At the tail of a quadcopter a video antenna screws onto an SMA jack, and this part carries the jack. The origin lies midway between two upright standoffs, on the top plate's underside; y points aft and z up.

- Standoffs: at x = ±10.2, y = 0. They are 6 mm across in their top 5.5 mm, then narrow to a 4.6 mm waist, which runs from z = -6.9 to below z = -14. The part slides down over them before the top plate goes on.
- Another part begins at z = -14.
- Jack: axis along y at z = -4. Its hexagon is 8 mm across flats and 3 mm long, with its rear face at y = 4. The thread behind it is 6.35 mm, 10.5 mm long; a 1.8 mm nut goes on first, and the antenna's plug takes the last 4 mm.
- The jack must not turn while the antenna is screwed on by hand.
- The top plate is notched, at least 6 mm to each side from y = 1 aft.
- Crashes knock the antenna; the jack should survive.

We make 3,000 a year.

A knock on the antenna should bend the mount and not the jack, so the part is moulded in TPU.

Two sleeves slide over the standoffs. Their bores taper from 6.15 mm at the bottom to 5.9 mm at the top, which serves as draft and grips the 6 mm posts at the upper end. A web joins them and carries the jack.

The jack's hexagon sinks 3 mm into a six-sided pocket, 7.8 mm across flats. That is 0.2 mm tight, so the pocket holds the jack while the antenna is turned. Behind it a wall 3.5 mm thick has a 6.5 mm hole for the thread. Wall and nut take 5.3 mm of the 10.5 mm, which leaves 5.2 mm for the plug.

One corner of the pocket stands 0.5 mm above the top plate's underside. A round boss therefore rises 3.2 mm into the plate's notch and closes over it. A slide in the mould forms pocket and hole.

CAD program (CadQuery, mm):

```python
"""Antenna mount. A wall for the SMA jack across the two tail standoffs; the origin lies between them, under the top plate."""

from math import cos, pi, sqrt
import cadquery as cq

FOOT_H = 13
ARM_Z = FOOT_H
LONG_POST = 25
TOP_Z = ARM_Z + LONG_POST
TAIL_POST = (10.2, 86)
LONG_POST_D = 6
DRAFT = 1
SLEEVE_D, SLEEVE_WAIST_D, MOUNT_SEAM_Z = 9.6, 8.6, 24
SLEEVE_MOUTH_D, SLEEVE_GRIP_D = LONG_POST_D + 0.15, LONG_POST_D - 0.1  # the drafted bores, below and above
SMA_HEX_H, SMA_GRIP = 3, 0.2  # the jack's hexagon is sunk in a tight six-sided pocket
SMA_WALL_FROM, SMA_WALL_TO, SMA_Z, SMA_BOSS_D = 4, 7.5, 34, 14.4
SMA_AF = 8
SMA_HOLE = 6.5
SMA_FACE = SMA_WALL_FROM - SMA_HEX_H
SMA_WEB = [(7.5, SMA_FACE), (10.8, 2.6), (7.4, SMA_WALL_TO)]
SMA_WEB_R = 2


def both(half):
    """A whole outline from its half at x >= 0."""
    return half + [(-x, y) for x, y in reversed(half)]


def pair(x, y):
    return [(-x, y), (x, y)]


def jack_seat(reach=SMA_HEX_H + 1):
    """The room for the jack: its hexagon from the front, its thread through the wall."""
    wall = cq.Plane(origin=(0, SMA_WALL_FROM, SMA_Z - TOP_Z), xDir=(0, 0, 1), normal=(0, -1, 0))
    thread = cq.Workplane(wall).circle(SMA_HOLE / 2).extrude(-(SMA_WALL_TO - SMA_WALL_FROM + 1))
    return cq.Workplane(wall).polygon(6, (SMA_AF - SMA_GRIP) / cos(pi / 6)).extrude(reach).union(thread)


def cones(bottom_d, top_d, height):
    """A cone on each tail standoff, hanging from the top plate."""
    cone = cq.Solid.makeCone(bottom_d / 2, top_d / 2, height, cq.Vector(0, 0, -height))
    return cq.Workplane("XY").pushPoints(pair(TAIL_POST[0], 0)).eachpoint(lambda loc: cone.moved(loc))


height, jack = TOP_Z - MOUNT_SEAM_Z, SMA_Z - TOP_Z

corners = both(SMA_WEB)
web = cq.Sketch().polygon(corners + corners[:1]).vertices(">Y").fillet(SMA_WEB_R)

# the part of the round boss that stands above the web
boss_x = sqrt((SMA_BOSS_D / 2) ** 2 - jack**2)
boss = (
    cq.Workplane("XZ", origin=(0, SMA_FACE + 0.3, 0))
    .moveTo(-boss_x, 0)
    .threePointArc((0, jack + SMA_BOSS_D / 2), (boss_x, 0))
    .close()
    .extrude(SMA_FACE - SMA_WALL_TO + 0.6)
)

mount = (
    cq.Workplane("XY")
    .placeSketch(web)
    .extrude(-height + 2, taper=DRAFT / 2)
    .union(boss)
    .union(cones(SLEEVE_WAIST_D, SLEEVE_D, height))
    .cut(cones(SLEEVE_MOUTH_D, SLEEVE_GRIP_D, height))
    .cut(jack_seat())
)

result = mount
```
